A chiller's condenser gives 3.9 kW to 0.3 m³/s of filtered workshop air through three rows of copper tubes, and each row needs its own block of cooling surface, at least 1.5 m² for its 1.3 kW. The twelve tubes of a row are 25 mm apart, slide in at 7.5 mm diameter and are then expanded to 7.9 mm; from the coil's mid-height, the lowest tube lies 143.75 mm down in the outer rows and 131.25 mm down in the middle one. The rows are 21.65 mm apart, the end plates 300 mm, and the shroud's lips above and below 302 mm; one design should serve all three rows, at 9,000 blocks a year.

Thin aluminium fins give the surface at little weight. A block has 150 of them, 0.15 mm thick, and 9,000 blocks make 1.35 million fins a year, which is work for a fin press.

Each fin is 300 × 21.4 mm, so neighbouring rows clear each other by 0.25 mm. Both faces together give 150 × 2 × (300 × 21.4 - 12 × 48) = 1.75 million mm², or 1.75 m².

The holes are 7.8 mm. The tubes slide in with 0.3 mm of play, and expanding them to 7.9 mm makes them tight, so heat passes without solder. A collar round each hole spaces the fins at 2 mm and adds contact with the tube.

The row of holes is off centre: 6.25 mm from one end of the fin and 18.75 mm from the other. Turned end for end, the same block puts its tubes half a pitch higher, which is what the middle row needs. The block is 298 mm long and fits between the end plates.

The part in CadQuery (millimetres):

```python
"""Fin pack. The fins of one row of tubes."""

import cadquery as cq

COIL_H = 300
FIN_T, FIN_PITCH, FINS, FIN_W = 0.15, 2, 150, 21.4
TUBE_PITCH = 25
TUBES = 12
LACING_HOLE = 7.8
FINNED_L = (FINS - 1) * FIN_PITCH + FIN_T

FIN_HOLES = [(0, -COIL_H / 2 + TUBE_PITCH * (k + 0.25)) for k in range(TUBES)]


def rods(d, places, length):
    """Cylinders along z from each place."""
    return cq.Workplane("XY").pushPoints(places).circle(d / 2).extrude(length)


fins = (
    cq.Workplane("XZ", origin=(0, 0, FIN_T / 2))
    .rarray(FIN_W, FIN_PITCH, 1, FINS, center=False)
    .box(FIN_W, FIN_T, COIL_H)
)

result = (
    fins
    .union(rods(LACING_HOLE + 2 * FIN_T, FIN_HOLES, FINNED_L))  # the collars space the fins
    .cut(rods(LACING_HOLE, FIN_HOLES, FINNED_L))
)
```
